Upper body of an outdoor hexacopter, covering electronics up to z = 102. Datum: belly plate's top, under the rotor circle's centre; nose −x; mm.
- Belly plate: |(x−2)/216|^2.3 + |y/147|^2.3 = 1.
- Six upright oval arms, 24 × 38, axis z 21, every 60° from 30°. Seen outward, those at 30, 150 and 270° sit 2 left, rolled +3°; the others opposite. A plastic collar round each, bedded in sealant on arm and skin, covers the gap between them.
- Packs 190 × 60 × 75 each side, inner face |y| 111, on trays at z 43.5. Post spigots Ø5 at (42, ±124), (−38, ±124), shoulders z 42.
- XT90 panel plugs behind packs, facing outboard: x 119, z 54; poles 11 apart, screws 31.
- Places for upright SMA aerial sockets: (132, ±70), (−128, ±70) at z 95; (93, ±90), (−89, ±90) at z 104.
- Compass 28 × 30, neck Ø8.8, at (−149, 0, 101).
- Top hatch, covered by a canopy: 11 inside the canopy's hexagon (±129, 0), (±70, ±103) about x 2; Ø6.1 insert holes for its thumb screws 121 fore and aft.
- Radio-transparent, rain-tight; 150 yearly.

Aerials work inside this body, so it must not be metal or carbon. I form it from polycarbonate sheet with 1.5 mm walls over a plug; 150 a year does not pay for an injection tool.

The skin follows a dome 158 mm high, which clears the electronics. The hatch takes its top and leaves a land fore and aft for the inserts. The packs' recesses are open toward the tail and sides. Their shelves lie at 43.5, so the 1.5 mm wall rests on the posts' shoulders at 42, and 5.2 mm holes over the spigots locate the shell. Recess walls lean 3 degrees to leave the plug, with R35 in plan and R3 at the shelf.

Each aerial socket gets a pocket with a level floor, 34 or 22 mm wide, so that aerials stand upright on a curved skin. The compass has a 40 mm wide pocket in the nose. In a sharp corner between floor and wall the sheet would bridge or thin badly, so the floors of all these pockets are rounded R3, like the shelf. That takes nearly 3 mm of level floor along each wall, and leaves 34.3 mm across for the 30 mm compass and 16.3 mm in the small aerial pockets. The aerial pockets are round inboard and open outboard, where their floors run out level through the skin; round a full circle, the R3 would begin just at that edge. Outer rims are rounded R2.

Arm holes are 0.5 mm clear all round, so the arms don't bear on the thin shell; the collars and their sealant keep rain out of the gaps. Hatch and holes are cut after forming.

CAD program (CadQuery, mm):

```python
"""Body shell."""

import math
import cadquery as cq

BOND = 0.1  # glue line
M3_CLEAR = 3.4
ROTORS = [(210, -1, 87), (270, 1, 87), (330, -1, 95), (30, 1, 88), (90, -1, 93), (150, 1, 87)]
CANT = 3  # each arm is rolled so that thrust adds to its rotor's yaw torque
ARM_SHIFT = 2  # and set aside, which brings the canted hub back onto the hexagon
BODY_X = ARM_SHIFT  # shell and legs are centred on the side arms
BODY_A, BODY_B, BODY_H = 216, 147, 158
FULLNESS, LEAN = 2.3, 0.04
WALL = 1.5
BAY_H = 42  # from the belly plate to the deck
SHELF = BAY_H + WALL
RECESS_Y, RECESS_FRONT, RECESS_R, RECESS_FILLET = 108, -116, 35, 3
DRAFT, RIM_R = 3, 2
BIG_PORT, SMALL_PORT = (130, 70, 95, 34), (91, 90, 104, 22)  # x, y, floor, width
PORTS = [(BODY_X + i * x, j * y, z, d) for x, y, z, d in (BIG_PORT, SMALL_PORT) for i in (1, -1) for j in (-1, 1)]  # the whip stands in the first
SMA_HOLE = 6.5
NOSE_BACK, NOSE_W, NOSE_FLOOR = -131, 40, 101
COMPASS_X, COMPASS_NECK = -149, 9
XT90_X, XT90_Z, XT90_POLES, XT90_SCREWS, XT90_HOLE = 119, 54, 11, 31, 7.5  # XT90 panel plug
CANOPY_TIP, CANOPY_SIDE, CANOPY_Y = 129, 70, 103
CANOPY_LAP = 11
KNOB_X = 121
KNOB_HOLE = 6.1
ARM_Z = BAY_H / 2
ARM_W = 24
ARM_H = 38
ARM_OUT = 352
ARM_HOLE_GAP = 0.5
CLAMP_IN = 94
TRAY_SCREWS = [(BODY_X + i * 40, j * 124) for j in (1, -1) for i in (1, -1)]
SPIGOT_HOLE = 5.2


def oval_bar(grow, x0, x1):
    """A bar of the arm's section, which stands upright."""
    return (
        cq.Workplane("YZ", origin=(x0, 0, 0))
        .slot2D(ARM_H + 2 * grow, ARM_W + 2 * grow, 90)
        .extrude(x1 - x0)
    )


def arm_seat(bearing, hand):
    """An arm's own frame in the body: x runs out along its axis."""
    return cq.Location((0, 0, 0), (0, 0, 1), bearing) * cq.Location((0, hand * ARM_SHIFT, ARM_Z), (1, 0, 0), hand * CANT)


def girth(height):
    """The dome's width at a share of its height, as a share of its width at the floor."""
    return math.sqrt(1 - min(max(height, 0), 1) ** FULLNESS) * (1 - LEAN * height)


def plan(a, b, z):
    spokes = [(math.cos(k * math.pi / 12), math.sin(k * math.pi / 12)) for k in range(24)]
    reach = [(abs(c) ** FULLNESS + abs(s) ** FULLNESS) ** (-1 / FULLNESS) for c, s in spokes]
    points = [cq.Vector(BODY_X + a * r * c, b * r * s, z) for r, (c, s) in zip(reach, spokes)]
    return cq.Wire.assembleEdges([cq.Edge.makeSpline(points, periodic=True, parameters=[float(k) for k in range(25)])])


def dome(grow=0, below=0):
    """The body's skin, grown outward, and carried on below the floor."""
    heights = [-below / BODY_H] + [math.sin(math.radians(a)) for a in (8, 16, 24, 32, 40, 48, 56, 64, 72, 80, 87)]
    sections = [plan((BODY_A + grow) * girth(h), (BODY_B + grow) * girth(h), (BODY_H + grow) * h) for h in heights]
    return cq.Workplane(obj=cq.Solid.makeLoft(sections))


def skin(start, way):
    """Where a ray from inside leaves the skin."""
    near, far = 0, 2 * BODY_A
    for _ in range(40):
        p = cq.Vector(start) + cq.Vector(way) * ((near + far) / 2)
        r = (abs((p.x - BODY_X) / BODY_A) ** FULLNESS + abs(p.y / BODY_B) ** FULLNESS) ** (1 / FULLNESS)
        near, far = ((near + far) / 2, far) if r < girth(p.z / BODY_H) else (near, (near + far) / 2)
    return p


def on_crown(x):
    """A frame on the skin's centre line, with z square to the skin."""
    before, at, after = (skin((BODY_X + x + d, 0, 0), (0, 0, 1)) for d in (-1, 0, 1))
    return cq.Location(at, cq.Vector(0, 1, 0), math.degrees(math.atan2(before.z - after.z, 2)))


def on_recess(side):
    """A frame on a recess wall at its power plug, with z outward."""
    y = side * (RECESS_Y - (XT90_Z - SHELF) * math.tan(math.radians(DRAFT)))
    return cq.Location((XT90_X, y, XT90_Z), (1, 0, 0), -side * (90 - DRAFT))


def rounded_rect(width, height, radius):
    return cq.Sketch().rect(width, height).vertices().fillet(radius)


def recesses(grow):
    x = RECESS_FRONT - grow
    y = RECESS_Y - grow * (1 - math.tan(math.radians(DRAFT)))
    return (
        cq.Workplane("XY", origin=(x + BODY_A, y + BODY_B / 2, SHELF - grow))
        .placeSketch(rounded_rect(2 * BODY_A, BODY_B, RECESS_R + grow))
        .extrude(BODY_H - SHELF, taper=-DRAFT)
        .faces("<Z")
        .edges()
        .fillet(RECESS_FILLET + grow)
        .mirror("XZ", union=True)
    )


def pockets(grow):
    deep = BODY_H / 3
    room = (
        cq.Workplane("XY", origin=(NOSE_BACK + grow - NOSE_W, 0, NOSE_FLOOR - grow))
        .placeSketch(rounded_rect(2 * NOSE_W, NOSE_W + 2 * grow, 4 + grow))
        .extrude(deep, taper=-DRAFT)
        .faces("<Z")
        .edges()
        .fillet(RECESS_FILLET + grow)
    )
    for x, y, z, d in PORTS:
        out = math.atan2(y, x - BODY_X)
        port = (
            cq.Workplane("XY", origin=(x + d / 2 * math.cos(out), y + d / 2 * math.sin(out), z - grow))
            .slot2D(2 * d + 2 * grow, d + 2 * grow, math.degrees(out))  # its outer end lies beyond the skin
            .extrude(deep, taper=-DRAFT)
            .faces("<Z")
            .edges()
            .fillet(RECESS_FILLET + grow)
        )
        room = room.union(port)
    return room


def body_room():
    """The inside of the shell."""
    return dome(-WALL, 10).cut(recesses(WALL)).cut(pockets(WALL))


def canopy_prism(inset):
    """The canopy's outline, drawn in; its ends are rounded off to leave a land for the thumb screws."""
    half = [(CANOPY_TIP, 0), (CANOPY_SIDE, CANOPY_Y), (-CANOPY_SIDE, CANOPY_Y)]
    return (
        cq.Workplane("XY", origin=(BODY_X, 0, BODY_H / 2))
        .polyline([(s * x, s * y) for s in (1, -1) for x, y in half])
        .close()
        .offset2D(-inset, "intersection")
        .extrude(BODY_H)
        .edges("|Z and (<X or >X)")
        .fillet(75 - inset)
        .edges("|Z and (<Y or >Y)")
        .fillet(20 - inset)
    )


def shell_holes():
    """Frame and diameter of each drilled hole in the shell, on its outer face."""
    holes = [(cq.Location((x, y, z)), SMA_HOLE) for x, y, z, _ in PORTS]
    holes += [(cq.Location((COMPASS_X, 0, NOSE_FLOOR)), COMPASS_NECK)]
    holes += [(cq.Location((x, y, SHELF)), SPIGOT_HOLE) for x, y in TRAY_SCREWS]
    holes += [(on_crown(s * KNOB_X), KNOB_HOLE) for s in (1, -1)]
    return holes + [(on_recess(side) * cq.Location((s * pitch / 2, 0, 0)), d) for side in (1, -1) for s in (1, -1) for pitch, d in ((XT90_POLES, XT90_HOLE), (XT90_SCREWS, M3_CLEAR))]


def make_body_shell():
    shell = dome().cut(recesses(0)).cut(pockets(0))
    outside = max(shell.faces("%BSPLINE").vals(), key=lambda face: face.Area())
    shell = shell.newObject([edge for rim in outside.innerWires() for edge in rim.Edges()]).fillet(RIM_R)
    shell = shell.cut(body_room())
    shell = shell.cut(cq.Workplane("XY").box(3 * BODY_A, 3 * BODY_A, 2 * BOND))
    shell = shell.cut(canopy_prism(CANOPY_LAP))  # hatch
    arm = oval_bar(ARM_HOLE_GAP, CLAMP_IN, ARM_OUT).val()
    for bearing, hand, _ in ROTORS:
        shell = shell.cut(cq.Workplane(obj=arm.moved(arm_seat(bearing, hand))))
    for frame, d in shell_holes():
        drill = cq.Workplane("XY").cylinder(4 * WALL, d / 2).val()
        shell = shell.cut(cq.Workplane(obj=drill.moved(frame)))
    return shell


result = make_body_shell()
```
